An electric actuator turns a flat steel wheel that locks a steriliser's lid. This part carries the actuator's pull from its rod down to the wheel.

Heights are from the wheel's upper face.
- The wheel is a 6 mm plate of stainless steel; the part stands on it, 72 mm from the wheel's centre.
- The rod's eye is 19 mm thick and its middle is at 58 mm. It turns on a bought shoulder screw: shoulder 8 × 20, thread M6 × 11, screwed in from above.
- The actuator pushes and pulls with up to 500 N, square to the part.
- Between 21 and 33 mm the part moves along a 22 mm wide slot in an insulating blanket and must not rub.
- Warm, damp air under the lid's cover. 300 a year.

The screw's shoulder is 20 mm long and the rod's middle sits halfway up it, so the post must end 10 mm lower, at 48 mm.

Bending at the foot decides the diameter. 500 N at 58 mm is 29 Nm. A 16 mm round post, 15 mm across at its chamfered foot, sees 88 MPa there, well under the yield of 304 stainless. The same 16 mm leaves 3 mm on each side in the blanket's slot. The screw's 8 mm shoulder seats on a ring only 1 mm wide round the M6 hole, well inside the post's top face.

The top is drilled 17 mm deep and tapped M6 for 13 mm, so the 11 mm thread goes right home and the shoulder clamps on the face. Below that the post is solid, where the bending is highest.

It is turned from bar. Both ends have a 0.5 mm chamfer, and the one at the foot gives the weld to the wheel a place to start.

CAD program (CadQuery, mm):

```python
"""Wheel post. Its top face is at z = 0 and the wheel's upper face at z = -48."""

import cadquery as cq

TUBE = 25
RAIL_W = 20
POST_X = 301.5
POST_OUT = POST_X + TUBE / 2
SIDE_X = POST_OUT + RAIL_W
PIN_Z = 1075
LID_Z = 1037
RING_T = 20
RING_TOP = LID_Z + RING_T
PIN_FLAT = 6
WHEEL_TOP = PIN_Z + PIN_FLAT
POST_D = 16
STRUT_PIN = 12
RAM_PIN = 20
RAM_Z = 1139
EDGE = 0.5  # chamfer on turned ends
STRUT_X = 280
STRUT_FACE, RAM_FACE = STRUT_PIN / 2, RAM_Z - RAM_PIN / 2
POST_LENGTHS = {"lid": 64, "rail": SIDE_X - STRUT_X - STRUT_FACE, "ring": RAM_FACE - RING_TOP, "wheel": RAM_FACE - WHEEL_TOP}
POST_TAP, POST_DRILL = 13, 17
length = POST_LENGTHS["wheel"]

post = (
    cq.Workplane("XY")
    .circle(POST_D / 2)
    .extrude(-length)
    .edges("%CIRCLE")
    .chamfer(EDGE)
    .faces(">Z")
    .workplane()
    .hole(5, POST_DRILL)
    .faces(">Z")
    .workplane()
    .hole(6, POST_TAP)
)

result = post
```
